Each rear wheel of a mower is driven by a gearmotor inside a sealed housing. This part joins motor, housing and wheel bearing; 60,000 are needed a year.

Datum: the gearbox's face, on the shaft's axis, distances outward.
- Gearbox: 42 mm across, with a 46 mm square flange at its face, four M4 screws at (±18, ±18), a centring boss 22 mm across and 2.5 high.
- Shaft 12 mm, in a 6001 bearing (12 × 28 × 8) with a lip seal 12 × 28 × 7 outside it.
- The housing is split at the shaft's height. Its wall, 20 to 23 out at the split and, through draft, 19 to 22 out at the bottom of the opening, has a 36.1 mm opening that must be watertight.
- Two bosses in the lower half, level with the axis, 33 mm ahead and behind and 7 out, take 3.9 mm screws from above.
- The wheel begins 29 out. It loads the shaft with 83 N at 57 out, and the motor's torque peaks at 10 N·m.

Bearing, seal and housing all centre on one axis, so I want their seats cut together in metal. At 60,000 a year a die casting in A380 pays, with one milling set-up for the 28 mm bearing seat, the 36 mm spigot and the O-ring groove.

A 48 mm square plate, 6 mm thick, takes the gearbox's four screws. From it a hub reaches 27 mm out, 2 mm short of the wheel. The bearing sits from 12 to 20, and the lip seal fills the rest.

The groove is 33 mm in diameter and lies 21 out. A 2 mm O-ring has 1.55 mm of room there, a squeeze of 22 %. The metal between groove and bearing bore is still 2.5 mm. In the middle of the housing's wall at the split, 21.5 out, the ring would reach 22.5; but at the bottom of the opening the wall ends 22.1 out, so 0.4 mm of it would overhang. At 21 out it reaches from 20 to 22, and lies on the wall all round.

Two lugs, 4 mm thick, lie on the lower half's bosses. Their screws are 66 mm apart, so 10 N·m puts about 150 N on each lug.

CAD program (build123d, mm):

```python
"""Motor flange. z points outward from the gearbox's face, and y points down."""

import math
from build123d import *

DRAFT = 1.5


def slope(degrees):
    return math.tan(math.radians(degrees))


def pairs(spots):
    return [(x, s * y, *rest) for x, y, *rest in spots for s in (1, -1)]


def oblong(x0, x1, y0, y1, r=0):
    return [(x0, y0, r), (x1, y0, r), (x1, y1, r), (x0, y1, r)]


def outline(corners, inset=0, plane=Plane.XY):
    """A polygon of corners (u, v, radius), drawn in by inset."""
    points = [Vector(c[0], c[1]) for c in corners]
    hand = math.copysign(1, sum(a.cross(b).Z for a, b in zip(points, points[1:] + points[:1])))
    turns = []
    for k, here in enumerate(points):
        come, go = (here - points[k - 1]).normalized(), (points[(k + 1) % len(points)] - here).normalized()
        inward = Vector(-come.Y - go.Y, come.X + go.X) * (hand / (1 + come.dot(go)))
        tip, bend = here + inward * inset, math.atan2(come.cross(go).Z, come.dot(go))
        r = corners[k][2] if len(corners[k]) > 2 else 0
        if not r:
            turns.append([tip])
            continue
        r = max(r - inset * math.copysign(1, bend * hand), 0.6)
        back = r * math.tan(abs(bend) / 2)
        turns.append([tip - come * back, tip + (go - come).normalized() * (r / math.cos(bend / 2) - r), tip + go * back])
    edges = []
    for turn, following in zip(turns, turns[1:] + turns[:1]):
        if len(turn) > 1:
            edges.append(Edge.make_three_point_arc(*turn))
        edges.append(Edge.make_line(turn[-1], following[0]))
    return plane * Face(Wire(edges))


def tapered(corners, levels, plane=Plane.XY):
    """A ruled loft of one outline through levels (height, inset)."""
    return Solid.make_loft([outline(corners, inset, plane.offset(h)).outer_wire() for h, inset in levels], ruled=True)


def drafted(corners, wide, narrow, inset=0, draft=DRAFT, plane=Plane.XY):
    """An outline extruded with draft, from the height where it is widest."""
    return tapered(corners, [(wide, inset), (narrow, inset + abs(narrow - wide) * slope(draft))], plane)


def turned(profile, at=(0, 0), plane=Plane.XY):
    """A profile (radius, height, corner radius) revolved about the plane's normal."""
    return plane.location * Pos(*at) * Solid.revolve(outline(profile, 0, Plane.XZ), 360, Axis.Z)


def rod(d, h0, h1, at=(0, 0), draft=0, plane=Plane.XY):
    """A round of diameter d at h0, which grows toward h1 by the draft."""
    return turned([(0, h0), (d / 2, h0), (d / 2 + abs(h1 - h0) * slope(draft), h1), (0, h1)], at, plane)


def holes(spots, d, h0, h1, plane=Plane.XY):
    return [rod(d, h0, h1, at, 0, plane) for at in spots]


CUT = Mode.SUBTRACT
SIDEWAYS = Plane((0, 0, 0), x_dir=(-1, 0, 0), z_dir=(0, 1, 0))  # u is -x, v is z, heights are y
HUB_D = 36
LUG_X = 33
LUG_Y = 7
LUG_T = 4
PLATE, PLATE_T, MOTOR_BOLTS, HUB_TOP, WHEEL_BEARING, WHEEL_BEARING_D = 48, 6, pairs([(18, 18), (-18, 18)]), 27, 12, 28  # 6001
O_RING_Z, O_RING_GROOVE = 21, (33, 2.6)  # here the ring lies on the housing's drafted wall all round


def flange_casting():
    with BuildPart() as flange:
        add(drafted(oblong(-PLATE / 2, PLATE / 2, -PLATE / 2, PLATE / 2, 5), 0, PLATE_T, 0, 2))
        add(tapered([(-LUG_X - 6, -LUG_T, 1), (LUG_X + 6, -LUG_T, 1), (LUG_X + 6, 0, 1), (-LUG_X - 6, 0, 1)], [(0, 0), (2 * LUG_Y, 0.35)]))
        add(rod(HUB_D + 0.6, HUB_TOP, PLATE_T - 1, draft=1))
        add(turned([(0, -1), (11.9, -1), (12.5, WHEEL_BEARING + 0.5), (WHEEL_BEARING_D / 2 - 1, WHEEL_BEARING + 0.5), (WHEEL_BEARING_D / 2 - 0.3, HUB_TOP + 1), (0, HUB_TOP + 1)]), mode=CUT)
    return flange.part


r, seat, (groove, wide) = HUB_D / 2, WHEEL_BEARING_D / 2, O_RING_GROOVE
with BuildPart() as flange:
    add(flange_casting())
    add(turned([(0, WHEEL_BEARING), (seat, WHEEL_BEARING), (seat, HUB_TOP - 0.5), (seat + 0.5, HUB_TOP), (r, HUB_TOP), (r, O_RING_Z + wide / 2), (groove / 2, O_RING_Z + wide / 2),
                (groove / 2, O_RING_Z - wide / 2), (r, O_RING_Z - wide / 2), (r, PLATE_T + 0.5), (r + 6.2, PLATE_T + 0.5), (r + 6.2, HUB_TOP + 2), (0, HUB_TOP + 2)]), mode=CUT)
    add(holes(MOTOR_BOLTS, 4, -1, PLATE_T + 1) + holes([(LUG_X, LUG_Y), (-LUG_X, LUG_Y)], 4.5, -LUG_T - 1, 1, SIDEWAYS), mode=CUT)

result = flange.part
```
